- The spacer between a lit cloud-shaped figure and the LED sheet behind it, on a roof sign. Light may leave only through the figure.
- Datum: the figure's centre; sizes in mm.
- The figure is a union of discs, given as (x, y, radius): (0, 98, 32), (-28, 62, 36), (42, 70, 40), (66, 38, 37), (-60, 22, 36), (-72, -45, 40), (62, -44, 45), (-45, -78, 34), (24, -90, 42), (0, 0, 80); and a round-ended bar 95 x 22, centred at (-36, -135), 75° from level.
- The figure is bonded to the front. It is 12 thick and hangs on this part alone.
- LED sheet: bonded to the back, every disc and the bar 4 larger all round.
- Figure and sheet are 8 apart.
- Indoors. 200 a year.

It has to block light sideways and pass it forward, so it is a rim round a window, in black acrylic. 8 mm sheet fills the distance in one layer, and acrylic bonds well to an acrylic figure. The laser cuts inside and outside together.

The outside follows the LED sheet, 4 mm beyond the figure, which draws a dark outline round the glowing shape. The window is 5 mm inside the figure's edge. That leaves a bonding strip 5 mm wide to carry the heavy figure, and a rim 9 mm wide in all.

The part is 227 x 319 mm. Each disc is shrunk on its own to make the window, so the rim grows into points between them. The narrowest place is a 4 mm neck between the two lowest discs. It may show as a faint shadow. The rim stays one piece, with no loose islands.

The model, in CadQuery:

```python
"""Mascot backing."""

import cadquery as cq

BACKING_T = 10
LED_T = 2
FACE_LAND = 2.5
RIM_T = BACKING_T - LED_T


def mascot(t, border):
    puffs = [(0, 98, 32), (-28, 62, 36), (42, 70, 40), (66, 38, 37), (-60, 22, 36), (-72, -45, 40), (62, -44, 45), (-45, -78, 34), (24, -90, 42), (0, 0, 80)]
    piece = (
        cq.Workplane("XY")
        .center(-36, -135)
        .slot2D(95 + 2 * border, 22 + 2 * border, 75)
        .extrude(t)
    )
    for u, v, r in puffs:
        piece = piece.union(cq.Workplane("XY").center(u, v).circle(r + border).extrude(t))
    return piece


shape = mascot(RIM_T, 4)
window = mascot(RIM_T, -2 * FACE_LAND)

result = shape.cut(window)
```
